This cover closes the oil-filled gear room in the right cheek of a robot's wrist and carries the outer ends of two pinion shafts. Distances run from the wrist's bend axis and its middle plane: the housing's joint face is 135 mm to the right and reaches from 462 mm behind the axis to 144 mm ahead, 288 mm high at the front; the shafts lie 272 and 147 mm behind the axis, and gears up to 190 mm across on the nearer shaft reach 169 mm out. A 172 mm wheel on the farther shaft reaches 139 mm out, and the 247 mm bend wheel, on the axis itself, 148 mm, with screw heads to 160 mm. Each shaft's roller bearing sits in an eccentric sleeve, 68 mm across and 18 mm long from 170 mm out, whose M12 stem must be turned and locked from outside to set the backlash. At peak torque the bearings press with about 5 and 12 kN. A dress pack is screwed to the cover's outer face by two M12 holes, 92.5 mm behind the axis and 42 mm above and below it. The robot carries this weight at the end of its reach, and 300 are built a year.

Weight at the wrist loads every axis behind it, so I choose aluminium. It is strong enough for the bearings: 12,000 N on a 68 × 15 mm seat is 12 MPa.

The cover is a shallow shell, 64 mm deep, with 14 mm side walls and a 13 mm floor, which an outside recess over the bend axis, 130 mm across, thins to 6 mm. Two bosses rise from the floor to the bearings and hold the sleeves. A 3 mm wall closes each sleeve bore except for the stem's hole. Outside, a round recess takes the lock nut and a press-in cap over it.

Shaft position decides how the gears mesh, so two dowels locate the cover, one in a reamed hole and one in a slot. Ten M5 screws around the rim close the joint; their heads lie deep in the wall, so they need only 24 mm of grip. Two plug ports serve the oil.

Sand casting suits the bosses and the volume. Joint face, bosses and sleeve bores are milled from the joint side, in one set-up.

CAD program (CadQuery, mm):

```python
"""Wrist gear cover. x runs forward, with the bend axis at x = 1182.5; y = 0 is the wrist's middle plane, and the right is -y."""

import math
import cadquery as cq

WRIST_X = 1182.5
STOCK = 3  # on every machined face of a casting
DRAFT = math.tan(math.radians(1.1))
SLOT_PLAY = 0.5  # a dowel has this much room each way along its slot
POINT = math.tan(math.radians(20))  # drill point of 140 degrees
PLUG_D, PLUG_PITCH, PLUG_COLLAR = 20, 1.5, 25  # DIN 908 M20x1.5

BEND_SECOND_WHEEL_TIP = 2.5 * (74 + 2)
BEARING_WIDTH, END_FLOAT = 15, 0.2  # NJ205 E: 27 kN static, against 12 kN at most in this cover
SLEEVE_D = 68
SLEEVE_THROW = 0.1
SLEEVE_BACK = 3
SLEEVE_WALL = 3
SLEEVE_NUT_D = 12
SMALL_CAP = 47
LARGE_CAP = 72
WRIST_HALF = 135
COVER_TOP = 199
WRIST_OUTLINE = [(830, 0, 110), (935, -612, -500), (WRIST_X, 0, 144), (935, 612, -500)]  # x, z, radius
COVER_FLAT = [(828, 0, 54), (935, -555, -500), (WRIST_X, 0, 76), (935, 555, -500)]
WRIST_WALL = 15


def polar(circle, angle):
    u, v, r = circle
    return u + r * math.cos(math.radians(angle)), v + r * math.sin(math.radians(angle))


def outline(y, circles, grow=0.0):
    """The band at height y that runs anticlockwise round circles (x, z, r); a negative radius is a hollow bend."""
    circles = [(u, v, r + grow) for u, v, r in circles]
    following = circles[1:] + circles[:1]
    normals = [
        math.degrees(math.atan2(bv - av, bu - au) - math.acos((r - s) / math.hypot(bu - au, bv - av)))
        for (au, av, r), (bu, bv, s) in zip(circles, following)
    ]
    path = cq.Workplane("XZ", origin=(0, y, 0)).moveTo(*polar(circles[0], normals[-1]))
    for k, (a, b) in enumerate(zip(circles, following)):
        start, end = normals[k - 1], normals[k]
        sweep = (end - start) % 360 if a[2] > 0 else -((start - end) % 360)
        path = path.threePointArc(polar(a, start + sweep / 2), polar(a, start + sweep))
        path = path.lineTo(*polar(b, end))
    return path.close().val()


def lofted(sections):
    """A solid through sections (height, circles, grow)."""
    return cq.Workplane(obj=cq.Solid.makeLoft([outline(*section) for section in sections], True))


def boss(x, z, r, root, top, draft=DRAFT):
    """A drafted round body from its root to its top."""
    height = abs(top - root)
    way = cq.Vector(0, math.copysign(1, top - root), 0)
    return cq.Solid.makeCone(r, r - draft * height, height, cq.Vector(x, root, z), way)


def spun(profile, at, way):
    """A body of revolution from corners (r, height), where height runs along y if way is 1 and along -y if it is -1."""
    face = cq.Plane(origin=at, xDir=(1, 0, 0), normal=(0, 0, way))
    return cq.Workplane(face).polyline(profile).close().revolve(360, (0, 0, 0), (0, 1, 0))


def drilled(at, way, d, depth, core, deep):
    """A blind hole with its mouth at this point, finished to d and depth in a drilled hole of core and deep."""
    return spun(
        [(0, 0), (d / 2, 0), (d / 2, -depth), (core / 2, -depth), (core / 2, -deep), (0, -deep - POINT * core / 2)],
        at, way,
    )


def milled(points, d, y0, y1):
    """Round cuts at points (x, z) from y0 out to y1."""
    return cq.Workplane("XZ", origin=(0, y0, 0)).pushPoints(points).circle(d / 2).extrude(y0 - y1)


SECOND_X = WRIST_X - 3 * (81 + 17) / 2
FIRST_X = SECOND_X - 2.5 * (74 + 26) / 2
COVER_RIM = [(x, s * z) for s in (1, -1) for x, z in ((742, 52), (880, 103), (1090, 123), (WRIST_X + 33, 132), (WRIST_X + 126, 51))]
COVER_DOWELS = [(800, 98), (WRIST_X + 88, -104)]
COVER_BOSS = 170
WRIST_PORTS = [(968, 5 - COVER_TOP, 36), (1140, 17 - COVER_TOP, -94)]
DRESS_HOLES = [(1090, -COVER_TOP, z) for z in (42, -42)]

# skin
skin = (
    lofted([(STOCK - WRIST_HALF, WRIST_OUTLINE, 0), (-176, WRIST_OUTLINE, -1), (-COVER_TOP, COVER_FLAT, 0)])
    .edges()
    .filter(lambda e: abs(e.Center().y + 176) < 0.1)
    .fillet(8)
)

# room
joint = WRIST_HALF - STOCK
room = lofted([
    (1 - joint, WRIST_OUTLINE, 1 - WRIST_WALL),
    (-COVER_BOSS - 1, WRIST_OUTLINE, -WRIST_WALL),
    (13 - COVER_TOP, COVER_FLAT, 0),
])
room = room.union(boss(SECOND_X, 0, BEND_SECOND_WHEEL_TIP / 2 + 3, 1 - joint, -COVER_BOSS))
for x in (FIRST_X, SECOND_X):
    room = room.cut(boss(x, 0, 43, -COVER_TOP, STOCK - COVER_BOSS, draft=0.04))
for x, y, z in DRESS_HOLES:
    room = room.cut(boss(x, z, 12 / 2 + 8, -COVER_TOP, y + 24, draft=0.04))
for x, y, z in WRIST_PORTS:
    room = room.cut(boss(x, z, PLUG_D / 2 + 8, -COVER_TOP, y + 14, draft=0.04))

cover = skin.cut(room)

# joint face
cover = cover.cut(cq.Workplane("XY").box(680, STOCK + 2, 340).translate((1015, -WRIST_HALF + (STOCK + 2) / 2, 0)))

# cover screws
screw_seat = -WRIST_HALF - 24
cover = cover.cut(milled(COVER_RIM, 5.5, screw_seat + 24 + STOCK + 1, screw_seat))
cover = cover.cut(milled(COVER_RIM, 9.5, screw_seat, screw_seat - 26))

# boss faces
cover = cover.cut(milled([(FIRST_X, 0), (SECOND_X, 0)], 94, -COVER_BOSS + STOCK + 2, -COVER_BOSS))

# sleeve seats, stem holes and nut cap seats
deep = BEARING_WIDTH + SLEEVE_BACK + END_FLOAT
cap_seat = -COVER_BOSS - deep - SLEEVE_WALL
for x, cap in ((FIRST_X, SMALL_CAP), (SECOND_X, LARGE_CAP)):
    r = SLEEVE_D / 2
    sleeve_seat = spun([(0, 0), (r + 1, 0), (r, -1), (r, -deep), (0, -deep)], (x, -COVER_BOSS, SLEEVE_THROW), 1)
    cover = cover.cut(sleeve_seat)
    cover = cover.cut(milled([(x, SLEEVE_THROW)], SLEEVE_NUT_D + 0.5, cap_seat + SLEEVE_WALL + 1, cap_seat))
    cover = cover.cut(milled([(x, SLEEVE_THROW)], cap, cap_seat, cap_seat - 10))

# A piece sits on its first dowel with a reamed hole and on the second with a slot, so their distance may scatter
(hole_x, hole_z), (slot_x, slot_z) = COVER_DOWELS
cover = cover.cut(drilled((hole_x, -WRIST_HALF, hole_z), 1, 8, 10.5, 7.7, 11))
dowel_slot = (
    cq.Workplane("XZ", origin=(slot_x, -WRIST_HALF, slot_z))
    .slot2D(2 * SLOT_PLAY + 8, 8, math.degrees(math.atan2(hole_z - slot_z, hole_x - slot_x)))
    .extrude(10.5)
)
cover = cover.cut(dowel_slot)

# hub recess
cover = cover.cut(milled([(WRIST_X, 0)], 130, 7 - COVER_TOP, -COVER_TOP - 1))

# oil ports
for x, y, z in WRIST_PORTS:
    cover = cover.cut(drilled((x, y, z), -1, PLUG_D, 18, PLUG_D - PLUG_PITCH, 18 + 2.5 * PLUG_PITCH))
    cover = cover.cut(milled([(x, z)], PLUG_COLLAR + 3, y, y - 18))

# dress pack holes, M12
for at in DRESS_HOLES:
    cover = cover.cut(drilled(at, -1, 12, 12, 10.3, 12 + 2.5 * 1.75))

result = cover
```
